- Swings at the elbow of a desktop robot arm and holds its hand. Datum: the elbow axis, and the face towards the upper arm.
- Carries the elbow servo: case 22.8 x 12.2 mm, lugs 32 mm overall, holes 28 mm apart. The output passes through the face on the elbow axis; the lug faces lie 5.6 mm behind it. The servo must be replaceable.
- A 26 mm hub turns 0.4 mm in front of the face.
- Wrist axis: parallel, 56 mm away. The hand's 20 mm round lug lies on the same face, tilts by hand and must stay where it is set. Its screw is M3, reaching 9.6 mm behind the face.
- Round the wrist, the hand leaves a 21 mm circle free.
- The hand carries 20 g, 88 mm beyond the wrist.
- 150 a year, for indoor use.

One flat plate does both jobs: 10.6 mm thick, tapering from 26.6 mm across at the elbow to 20 mm at the wrist, where it clears the hand by 0.5 mm all round.

The servo lies along the plate and enters from the back, output first. Bolts through its lugs clamp a 1.6 mm ledge against nuts held in slots. The case stands out behind, which saves the weight of a deeper plate.

At the wrist, the flat face is the friction surface. The M3 screw pulls the hand's lug against it, and a lock nut sits in a hexagonal pocket with 4.8 mm of plastic under it, so the tilt can be reset with one screwdriver.

PLA, printed with the face on the bed: the friction face comes out flat, both pockets open upward, and the layers run along the link. The face also has a half-round scoop.

The model, in FreeCAD:

```python
"""Forearm."""

import FreeCAD as App
import Part
from FreeCAD import Vector
from math import acos, cos, degrees, radians, sin

PLAY = 0.3  # room round the servo's caps, and over its case and nuts
M3_HOLE = 3.4
NUT_FLATS = 5.5
SERVO_L, SERVO_W, SERVO_MID = 22.8, 12.2, 5.3
LUG_SPAN = 32
LUG_PITCH = 28
CASE_TOP = 4
CAP_D = 11.8
SMALL_CAP_D = 5.5
SMALL_CAP_X = 6
LUGS = [
    App.Placement(Vector(SERVO_MID, 0, 0), App.Rotation(Vector(0, 0, 1), turn))
    * App.Placement(Vector(-LUG_PITCH / 2, 0, 0), App.Rotation())
    for turn in (0, 180)
]  # their holes; x points to the case
M2_HOLE, M2_FLATS, M2_NUT_H, LUG_NUT_Z = 2.2, 4, 1.6, 1.6  # the lugs are bolted: so near the case, a tapping screw could split the print
HORN_TOP = 15.3
SEAT = 5.6  # a servo's lugs lie this far behind the face that its output passes through
HUB_D = 26
FORE_L, FORE_T, FORE_END_D, WRIST_NUT_SEAT = 56, 10.6, 20, 4.8
SCOOP_X, SCOOP_R, SCOOP_DEPTH = 32, 9, 6


def polar(r, angle, x=0):
    return Vector(x + r * cos(radians(angle)), r * sin(radians(angle)), 0)


def servo_prism(length, room, z0, z1):
    l, w = length + 2 * room, SERVO_W + 2 * room
    box = Part.makeBox(l, w, z1 - z0, Vector(SERVO_MID - l / 2, -w / 2, z0))
    upright = [e for e in box.Edges if e.BoundBox.ZLength > 0.1]
    return box.makeFillet((2 if length > SERVO_L else 0.5) + room, upright)


def cap_prism(room, height):
    return Part.makeCylinder(CAP_D / 2 + room, height).fuse(
        Part.makeCylinder(SMALL_CAP_D / 2 + room, height, Vector(SMALL_CAP_X, 0, 0))
    )


def hexagon_prism(flats, height):
    corners = [polar(flats / cos(radians(30)) / 2, 60 * i) for i in range(6)]
    return Part.Face(Part.makePolygon(corners + corners[:1])).extrude(Vector(0, 0, height))


def lug_nut_room():
    # Slots for a lug's M2 screw and nut; they open into the servo's pocket, where its case shuts the nut in
    reach, flats = (LUG_PITCH - SERVO_L) / 2, M2_FLATS + 0.1
    nut = hexagon_prism(flats, M2_NUT_H + PLAY).fuse(
        Part.makeBox(reach, flats, M2_NUT_H + PLAY, Vector(0, -flats / 2, 0))
    )
    return (
        Part.makeCylinder(M2_HOLE / 2, CASE_TOP + PLAY)
        .fuse(Part.makeBox(reach, M2_HOLE, CASE_TOP + PLAY, Vector(0, -M2_HOLE / 2, 0)))
        .fuse(nut.translated(Vector(0, 0, LUG_NUT_Z)))
        .removeSplitter()
    )


def servo_room(behind):
    # Pocket for an MG90S-size servo that goes in output first
    room = (
        servo_prism(LUG_SPAN, 0.2, -behind, 0)
        .fuse(servo_prism(SERVO_L, 0.25, 0, CASE_TOP + PLAY))
        .fuse(cap_prism(PLAY, HORN_TOP - 3))
    )
    for lug in LUGS:
        slots = lug_nut_room()
        slots.Placement = lug
        room = room.fuse(slots)
    return room.removeSplitter()


r0, r1 = HUB_D / 2 + 0.3, FORE_END_D / 2
taper = degrees(acos((r0 - r1) / FORE_L))
hub_a, hub_b = polar(r0, taper), polar(r0, -taper)
end_a, end_b = polar(r1, -taper, FORE_L), polar(r1, taper, FORE_L)
outline = Part.Wire([
    Part.Arc(hub_a, Vector(-r0, 0, 0), hub_b).toShape(),
    Part.LineSegment(hub_b, end_a).toShape(),
    Part.Arc(end_a, Vector(FORE_L + r1, 0, 0), end_b).toShape(),
    Part.LineSegment(end_b, hub_a).toShape(),
])
body = Part.Face(outline).extrude(Vector(0, 0, -FORE_T))
body = body.makeFillet(1.8, [e for e in body.Edges if e.CenterOfMass.z > -0.01])

# Half-round scoop in the face
scoop = Part.makeCone(
    SCOOP_R - SCOOP_DEPTH, SCOOP_R, SCOOP_DEPTH, Vector(SCOOP_X, 0, -SCOOP_DEPTH), Vector(0, 0, 1), 180
).rotated(Vector(SCOOP_X, 0, 0), Vector(0, 0, 1), -90)
body = body.cut(scoop).cut(servo_room(FORE_T).translated(Vector(0, 0, -SEAT)))

# Wrist screw, and the pocket of its nut
screw = Part.makeCylinder(M3_HOLE / 2, FORE_T, Vector(FORE_L, 0, -FORE_T))
nut = hexagon_prism(NUT_FLATS + 0.2, FORE_T - WRIST_NUT_SEAT).translated(Vector(FORE_L, 0, -FORE_T))
result = body.cut(screw).cut(nut).removeSplitter()
Part.show(result)
```
